Two of these a year close the front of a submersible's frame and pass its towing load into four rails, each 20 wide and 45 high, whose ends have M8 threads at y ±140, z ±127 and ±148 from the thrust line. A tow beam 224 wide and 30 high stands on the fore face with M8 threads at y ±55 and ±85, z 250, and two knees under it have threads at y ±56, z 185 and 155; a snatch brings 5.2 kN ahead and 3 kN upward, acting 356 in front of the face at z 257.5. It also needs M8 fixings for the foam nose (y ±86, z 206, 70 and 10), trim lead (y ±90, z −85) and three units behind it (y 92, z 120; y −88, z 40; y −92, z 120), and a way through for the nose's leads, all in sea water, where the zinc anodes on the rails must protect it too.

A flat plate of 6061-T6, 20 thick, takes every fixing in one laser cut and one drilling jig. A rectangle of 300 × 320 covers the rail ends, and a head 224 wide rises to z 265 behind the tow beam.

The leads pass through an opening of 84 × 190. It stays 84 wide because the knee screws stand at y ±56 with 18.2 countersinks, which leaves about 5 of metal beside them.

The upward pull makes 3,000 × 356 = 1.07 kN m. Even if all of it crossed the plate at the upper knee screws, where 104 × 20 remains, the stress would be 155 MPa against a yield of about 240. The pull ahead acts 72.5 above those screws and bends the plate the other way, by 5,200 × 72.5 = 0.38 kN m.

Towing screws enter from aft and rail screws from the fore side, all countersunk. The other eleven fixings are M8 threads through the plate. It is anodised with threads and countersinks bare, for electrical bonding.

The model, in CadQuery:

```python
"""Bow frame, lying flat: x is the brief's y, to port; y is its z, up from the thrust line; z runs ahead from the aft face."""

import cadquery as cq

CREASE_Z = 160
STRIP_Y = 113  # seam at each side of the foam nose's middle part
SEAM = 1  # the plate's head ends so far short of that seam
TOW_Z = (235, 265)
RAIL_Y = (130, 150)
RAIL_MID = sum(RAIL_Y) / 2
PLATE = 20  # thickness
STRAP_Z = 127
FRAME_BOLT_Z = 148
KNEE_Y = 56
KNEE_BOLT_Z = (50, 80)
COMPENSATOR, RADIO, BEACON_BATTERY = (92, 120), (-88, 40), (-92, 120)  # on the bow frame
TRIM_BOLT = (90, -85)
STEM_BOLT_Y = 86
STEM_BOLT_Z = (206, 70, 10)
CLEARANCE = {8: 9}
COUNTERSINK = {8: 18.2}

END_BOLT_Z = (STRAP_Z, FRAME_BOLT_Z)
QUARTERS = [(side, level) for level in (1, -1) for side in (1, -1)]


def rail_ends():
    return [(side * RAIL_MID, level * z) for side, level in QUARTERS for z in END_BOLT_Z]


TOW_BOLT_Y, TOW_MID = (-85, -55, 55, 85), sum(TOW_Z) / 2

taps = [
    (side * y, z)
    for side in (1, -1)
    for y, z in [*((STEM_BOLT_Y, z) for z in STEM_BOLT_Z), TRIM_BOLT]
] + [COMPENSATOR, RADIO, BEACON_BATTERY]
towing = [(y, TOW_MID) for y in TOW_BOLT_Y] + [
    (side * KNEE_Y, TOW_Z[0] - z) for side in (1, -1) for z in KNEE_BOLT_Z
]

head = (
    cq.Workplane("XY")
    .center(0, TOW_Z[1] / 2)
    .rect(2 * (STRIP_Y - SEAM), TOW_Z[1])
    .extrude(PLATE)
    .edges("|Z")
    .fillet(5)
)
window = (
    cq.Workplane("XY")
    .center(0, 105)
    .rect(84, 190)
    .extrude(PLATE)
    .edges("|Z")
    .fillet(20)
)
plate = (
    cq.Workplane("XY")
    .rect(2 * RAIL_Y[1], 2 * CREASE_Z)
    .extrude(PLATE)
    .union(head)
    .cut(window)
)

ahead_face = cq.Workplane("XY", origin=(0, 0, PLATE))
# seen from aft, x is reversed; the towing bolts lie symmetrically
aft_face = cq.Workplane(cq.Plane(origin=(0, 0, 0), xDir=(-1, 0, 0), normal=(0, 0, -1)))

result = (
    plate.copyWorkplane(ahead_face)
    .pushPoints(rail_ends())
    .cskHole(CLEARANCE[8], COUNTERSINK[8], 90)
    .copyWorkplane(aft_face)
    .pushPoints(towing)
    .cskHole(CLEARANCE[8], COUNTERSINK[8], 90)
    # threads at their major diameter
    .copyWorkplane(ahead_face)
    .pushPoints(taps)
    .hole(8)
)
```
